Four cables of up to 12 mm enter a fibre drawer through this part, which also ends the drawer's travel. The drawer is 404 mm wide and 34.5 high; heights count from its underside. Bought grommets, made for an 18 mm hole in 1 mm sheet, guide the cables to clamps 100 and 165 either side of centre. When the drawer is fully out, two M3 screws that hang from the shell to 32 up, 149 either side of centre, must be met 15 ahead of this part's rear face; a tug at one corner puts 100 N on one of them. The thread collars round these screws end 36 up. An M4 earth stud is pressed in. The yearly quantity is 3,000.

The grommets ask for 1 mm sheet, and steel of that thickness also serves as the stop. The part is a channel that wraps the drawer's end: a rim above, a 12 mm foot below, both spot-welded.

The rim is 15 deep, and its front edge is the stop. It lies 34.5 to 35.5 up, so its whole thickness meets the screws, which reach 2.5 further down, while 0.5 stays free under their collars. The tug loads the rim in its own plane, where thin sheet is strong.

The four 18 mm entries are punched 15 up, at the clamps' distances from the centre line. The 4 mm earth hole sits on the centre line, 25 up, away from the cables. The wall is turret-punched, bent twice and powder-coated with the drawer, with the earth pad masked to leave bare metal.

CAD program (CadQuery, mm):

```python
"""Rear wall. Its rim meets the stop screws."""

import cadquery as cq

PAN_T, PAN_R = 1, 1  # drawer and its end walls
DRAWER_EARTH = (0, 25)
DRAWER_W = 404
DRAWER_H = 34.5
END_RIM = 15
REAR_FOOT = 12
ENTRY_X = (-165, -100, 100, 165)  # grommets and clamps
ENTRY_D, ENTRY_Z = 18, 15


def end_wall(foot):
    """Channel that wraps an end of the drawer, over its rims and under its floor."""
    outer = PAN_R + PAN_T
    return (
        cq.Workplane("YZ", origin=(-DRAWER_W / 2, 0, 0))
        .moveTo(END_RIM, DRAWER_H + PAN_T)
        .lineTo(outer, DRAWER_H + PAN_T)
        .tangentArcPoint((-outer, -outer))
        .lineTo(0, PAN_R)
        .tangentArcPoint((outer, -outer))
        .lineTo(foot, -PAN_T)
        .lineTo(foot, 0)
        .lineTo(outer, 0)
        .tangentArcPoint((-PAN_R, PAN_R))
        .lineTo(PAN_T, DRAWER_H - PAN_R)
        .tangentArcPoint((PAN_R, PAN_R))
        .lineTo(END_RIM, DRAWER_H)
        .close()
        .extrude(DRAWER_W)
    )


holes = (
    cq.Workplane("XZ")
    .pushPoints([(x, ENTRY_Z) for x in ENTRY_X])
    .circle(ENTRY_D / 2)
    .pushPoints([DRAWER_EARTH])
    .circle(4 / 2)
    .extrude(-PAN_T)
)

result = end_wall(REAR_FOOT).cut(holes)
```
